On a vacuum drying oven this plate surrounds the chamber's mouth and carries the door. x is from the case's left side, y back from its front, z up from the bench.
- It fills the case's front from x 140.5 to 590, z 25 to 450, flush at y 0.
- Rails at y 21 hold it by M4 screws from behind: x 170.5, 365.5, 560.5; z 35 and 440.
- The chamber's rim, 305 x 280 with R24.5 corners, passes through at x 365, z 239, at up to 135 °C. Four lugs reaching 10 beyond its sides, at z 134 and 344, stop against the plate's back.
- Hinges: three M5 screws each, 14.5 apart, centred at x 554.5, z 45 and 431.5, into 5 mm tapped backings. Latch keeper: the same row upright at x 165, z 209.
- 100 N on the open door's handle, 405 from the pivot, must bend nothing. The door's stop is on the lower hinge, 24 beyond the pivot.
- Wiped often. 2,000 a year, without panel-sized press tools.

The plate sets door and chamber square to each other, so both seat on the same sheet. It is 1.5 mm 304, laser cut and folded. Bare stainless stands wiping and needs no paint beside a 135 °C rim.

The mouth opening is 307 x 282, 1 mm clear of the rim all round. That leaves 9 mm of plate for each lug to stop against.

Flanges 21 deep reach the rails and stiffen the edges. Only the top and bottom ones return, by 16, to hold six M4 clinch nuts. These go in before folding, while a press can still reach them.

The push on the door puts 100 x 405 = 40 N m on the lower hinge, which carries the stop. Thin sheet alone would dish there, so the backings are welded on behind and spread the moment. I estimate 160 MPa against a yield of 205, to be tested on the first door.

The hinge and keeper holes are 6 mm, which gives the M5 screws some play against the welded backings.

The model, in FreeCAD:

```python
"""Front plate. Origin: the middle of its face, at x 365.5, y 0, z 237.5 in the case. Here y points up and z out to the front."""

import math

import FreeCAD as App
import Part
from FreeCAD import Vector

WIDTH = 595
HEIGHT = 435
FOOT_H = 20
MIDDLE = FOOT_H + HEIGHT / 2
CORNER_GAP = 0.25  # between flanges that meet
RIM, SEAM = 5, 0.5
FLANGE, FLANGE_HOLE = 16, 9.5  # hidden flanges and their screw line
SPLIT_X = 141  # seam between control panel and front plate
PAN_DEPTH, PAN_H = 21, HEIGHT - 2 * (RIM + SEAM)
FRONT_W, FRONT_X, FRONT_T = WIDTH - SPLIT_X - RIM - 2 * SEAM, (WIDTH - RIM + SPLIT_X) / 2, 1.5
PAN_SCREW_RISE = PAN_H / 2 - FLANGE_HOLE
FRONT_SCREW_XS = (FRONT_X - 195, FRONT_X, FRONT_X + 195)
CX, CZ = 365, 239  # axis of chamber, window and door
ROOM_W = 300
ROOM_H = 275
ROOM_R = 22
WALL = 2.5
MOUTH_GAP = 1
DOOR_H = 418
HINGE_X = 554.5
HINGE_T = 3
LOWER_HINGE_T = 4
HINGE_SCREW_PITCH, HINGE_SCREW_DROP = 14.5, 21
UPPER_HINGE_Z, LOWER_HINGE_Z = CZ + DOOR_H / 2 + 1.5 + HINGE_T, CZ - DOOR_H / 2 - 2 - LOWER_HINGE_T  # their outer faces
LATCH = (165, 267)
KEEPER_DROP = 58
WIDE = {4: 5, 5: 6, 6: 7}  # across bends and welds
CLINCH = {3: (4.2, 6.3, 1.5), 4: (5.4, 7.9, 2), 5: (6.4, 8.7, 2), 6: (8.7, 11, 4)}  # hole, body, height


def room_block(grow, thick):
    w, h = ROOM_W + 2 * grow, ROOM_H + 2 * grow
    block = Part.makeBox(w, h, thick, Vector(-w / 2, -h / 2, 0))
    corners = [e for e in block.Edges if e.BoundBox.ZLength > thick / 2]
    return block.makeFillet(ROOM_R + grow, corners)


def bent(x, high, t, lip=0):
    """Section of folded sheet at x, inner radius t, from the end of the bend at the sheet to the end of the leg or lip."""
    r = 2 * t
    outer = r - r * math.sqrt(0.5)  # middles of the arcs
    inner = r - t * math.sqrt(0.5)

    def line(a, b):
        return Part.LineSegment(Vector(x, *a), Vector(x, *b)).toShape()

    def arc(a, b, c):
        return Part.Arc(Vector(x, *a), Vector(x, *b), Vector(x, *c)).toShape()

    edges = [
        arc((0, r), (outer, outer), (r, 0)),
        line((r, 0), (r, t)),
        arc((r, t), (inner, inner), (t, r)),
    ]
    if lip:
        edges += [
            line((t, r), (t, high - r)),
            arc((t, high - r), (inner, high - inner), (r, high - t)),
            line((r, high - t), (lip, high - t)),
            line((lip, high - t), (lip, high)),
            line((lip, high), (r, high)),
            arc((r, high), (outer, high - outer), (0, high - r)),
            line((0, high - r), (0, r)),
        ]
    else:
        edges += [
            line((t, r), (t, high)),
            line((t, high), (0, high)),
            line((0, high), (0, r)),
        ]
    return Part.Face(Part.Wire(edges))


def flange(length, high, t, lip=0, wings=0, overlap=0):
    """Edge flange along X on a sheet that lies on z = 0 toward +y. lip: a return. To close a corner, the leg runs on by wings, or leg and bend by overlap."""
    part = bent(-length / 2 - overlap, high, t, lip).extrude(Vector(length + 2 * overlap, 0, 0))
    if wings:
        low = 2 * t + CORNER_GAP
        leg_h = high - low - bool(lip) * low
        part = part.fuse(Part.makeBox(length + 2 * wings, t, leg_h, Vector(-length / 2 - wings, 0, low)))
    return part


def between_bends(size, t):
    return size - 4 * t - 2 * CORNER_GAP


def pan(w, h, deep, t, lip=0):
    """Folded pan, its face on z = 0 and its flanges toward -z. The corners overlap, with a relief slit, and are not welded"""
    origin, x_axis, z_axis = Vector(0, 0, 0), Vector(1, 0, 0), Vector(0, 0, 1)
    sheet = Part.makeBox(w - 4 * t, h - 4 * t, t, Vector(2 * t - w / 2, 2 * t - h / 2, -t))
    end = flange(between_bends(w, t), deep, t, lip=lip, wings=t)
    end = end.rotated(origin, x_axis, 180).translated(Vector(0, h / 2, 0))
    side = flange(h - 4 * t, deep, t, overlap=2 * t - CORNER_GAP)
    side = side.rotated(origin, x_axis, 180).translated(Vector(0, w / 2, 0))
    flanges = [end, end.rotated(origin, z_axis, 180)]
    flanges += [side.rotated(origin, z_axis, angle) for angle in (-90, 90)]
    return sheet.multiFuse(flanges).removeSplitter()


def about(centre, *points):
    return [(u - centre[0], v - centre[1]) for u, v in points]


centre = (FRONT_X, MIDDLE)
plate = pan(FRONT_W, PAN_H, PAN_DEPTH, FRONT_T, FLANGE)

cuts = []
for x, y in about(centre, (CX, CZ)):
    cuts.append(room_block(WALL + MOUTH_GAP, FRONT_T).translated(Vector(x, y, -FRONT_T)))
for x, y in about(centre, (HINGE_X, UPPER_HINGE_Z - HINGE_SCREW_DROP), (HINGE_X, LOWER_HINGE_Z + HINGE_SCREW_DROP)):
    for i in (-1, 0, 1):
        cuts.append(Part.makeCylinder(WIDE[5] / 2, FRONT_T, Vector(x + i * HINGE_SCREW_PITCH, y, -FRONT_T)))
for x, y in about(centre, (LATCH[0], LATCH[1] - KEEPER_DROP)):
    for i in (-1, 0, 1):
        cuts.append(Part.makeCylinder(WIDE[5] / 2, FRONT_T, Vector(x, y + i * HINGE_SCREW_PITCH, -FRONT_T)))
for x in FRONT_SCREW_XS:
    for s in (-1, 1):
        cuts.append(Part.makeCylinder(CLINCH[4][0] / 2, FRONT_T, Vector(x - FRONT_X, s * PAN_SCREW_RISE, -PAN_DEPTH)))

result = plate.cut(cuts)
Part.show(result)
```
